A toy's body hangs from its axle like a pendulum, and this weight in its belly keeps it upright. Dimensions in mm from the middle of the axle: x forward, y along the axle, z up.

Requirements:
- At least 45 g, with its centre 18 or more below the axle.
- A forward surplus of at least 35 g mm, to offset half the pull of a teaser behind the axle.
- The shell's inside has a radius of 25.8 about the axle at y 0, and 24.9 at |y| 10.7.
- Posts about 7.4 across stand at (±16.5, ±12), and posts about 4.6 across at (19.9, 5.35) and (−15.3, −4.4); gearbox flanges start at |y| 16; a wall stands at x 18.1.
- Fixing points: two bosses, 4.2 across, at (0, ±7.5), tops at z −18, for 2 × 8 screws with heads 3.8 across and 1.7 high.
- On top lies a 25 × 30 × 7 battery cell on 1 mm tape, under a board at z −2.6, with 3 or more free for swelling. Nothing may press into it.
- Dry rooms; 100,000 a year.

Mass in a small, low space calls for a dense metal, and the volume pays for a press tool. Iron powder, pressed upright and sintered, gives the curved belly, both sets of pockets and the screw holes without machining. Zinc plating keeps off rust, once resin has sealed the pores, which would otherwise soak up the plating salts.

- The flat top at z −14.6 leaves 4 mm above the cell.
- The underside follows the shell with a 0.25 mm gap, which puts the metal as low as it can go.
- The main block is 25.2 × 30.6 mm and passes between the posts. With about 6.95 cm³ at 6.8 g/cm³ it weighs some 47 g, centred about 19 mm down.
- A wing, 16 mm wide, runs forward between the posts to x 17.2. Its 3 g at about 15 mm give some 44 g mm of trim.
- Pockets 5 mm across take the bosses from below and the screw heads from above, with a 1.5 mm web between. The heads end 0.2 mm below the top, clear of the cell.

The part in build123d (millimetres):

```python
"""Ballast. The pendulum's main weight. With two smaller weights inside the wheels, and the teaser on, the body's centre of mass hangs 8 below the axle, which rights it with 13 mN m"""

import functools
from build123d import *

wall = 1.6
belt_r = 27.4
crease, shoulder, crown, brim = (26.3, 10.7), (36.7, 25.6), (37.3, 35), (34.2, 52)  # (radius, y) of the body's outline
crease_blend, shoulder_blend = 2, 8
belly_deep = 27.1
screw_clear = 2.3
ballast_gap, ballast_top, ballast_half, ballast_wing, ballast_boss = 0.25, -14.6, (12.6, 15.3), (17.2, 8), -18
ballast_web, ballast_pocket, ballast_screws = 1.5, 5, [(0, sy * 7.5) for sy in (1, -1)]
ON = (Align.CENTER, Align.CENTER, Align.MIN)


@functools.cache
def skin_outline(inset=0.0):
    """Half the body's section through the axle: the belt, two flares and two fenders."""
    other = lambda p: (p[0], -p[1])
    with BuildSketch() as sketch:
        with BuildLine():
            ThreePointArc(other(crease), (belt_r, 0), crease)
            for flip in (other, tuple):
                Line(flip(crease), flip(shoulder))
                ThreePointArc(flip(shoulder), flip(crown), flip(brim))
            Polyline(brim, (-10, brim[1]), (-10, -brim[1]), other(brim))
        make_face()
        for corner, radius in ((crease, crease_blend), (shoulder, shoulder_blend)):
            fillet(sketch.vertices().filter_by(lambda v: abs(abs(v.Y) - corner[1]) < 0.01), radius)
        if inset:
            offset(amount=-inset, kind=Kind.INTERSECTION)
        split(bisect_by=Plane.YZ, keep=Keep.TOP)
    smooth = lambda e: Edge.make_spline([e @ (k / 8) for k in range(9)], [e % 0, e % 1])
    return Face(Wire([smooth(e) if e.geom_type == GeomType.CIRCLE else e for e in sketch.edges()]))


@functools.cache
def skin(side, inset=0.0):
    """The solid body above (1) or below (-1) the axle, that far under its outer face."""
    return Solid.revolve(skin_outline(inset), 180, Axis((0, 0, 0), (0, -side, 0)))


def half_ellipse(wide, deep, plane):
    return Edge.make_ellipse(wide, deep, plane, 180, 360)


@functools.cache
def belly(inset=0.0):
    """The solid body below the axle, that far under its outer face. Its flares die out toward the bottom, which clears the floor by 5."""
    flare = skin_outline(inset).edges().filter_by(GeomType.LINE).filter_by(lambda e: e.center().X > crease[0]).sort_by(Axis.Y)[-1]
    near, far = flare.vertices().sort_by(Axis.Y)
    arcs = [half_ellipse(v.X, deep, Plane.XZ.offset(-v.Y)) for v, deep in ((near, near.X), (far, belly_deep - inset))]
    with BuildPart() as part:
        add(Solid.make_loft([Wire([arc, Edge.make_line(arc @ 1, arc @ 0)]) for arc in arcs], ruled=True))
        mirror(about=Plane.XZ)
        add(skin(-1, inset) & Solid.make_box(80, 2 * near.Y, 40).translate((-40, -near.Y, -40)))
    return part.part


def ballast_plan():
    with BuildSketch() as sketch:
        Rectangle(2 * ballast_half[0], 2 * ballast_half[1])
        Rectangle(ballast_wing[0], 2 * ballast_wing[1], align=(Align.MIN, Align.CENTER))  # trims the teaser's lean
        fillet(sketch.vertices(), 1)
    return sketch.sketch


with BuildPart() as part:
    extrude(ballast_plan().translate((0, 0, ballast_top)), -15)
    add(belly(wall + ballast_gap), mode=Mode.INTERSECT)
    with Locations([(*at, ballast_boss + ballast_web) for at in ballast_screws]):
        Cylinder(ballast_pocket / 2, 10, align=ON, mode=Mode.SUBTRACT)
    with Locations([(*at, ballast_boss - 10) for at in ballast_screws]):
        Cylinder(ballast_pocket / 2, 10, align=ON, mode=Mode.SUBTRACT)
        Cylinder(screw_clear / 2, 20, align=ON, mode=Mode.SUBTRACT)

result = part.part
```
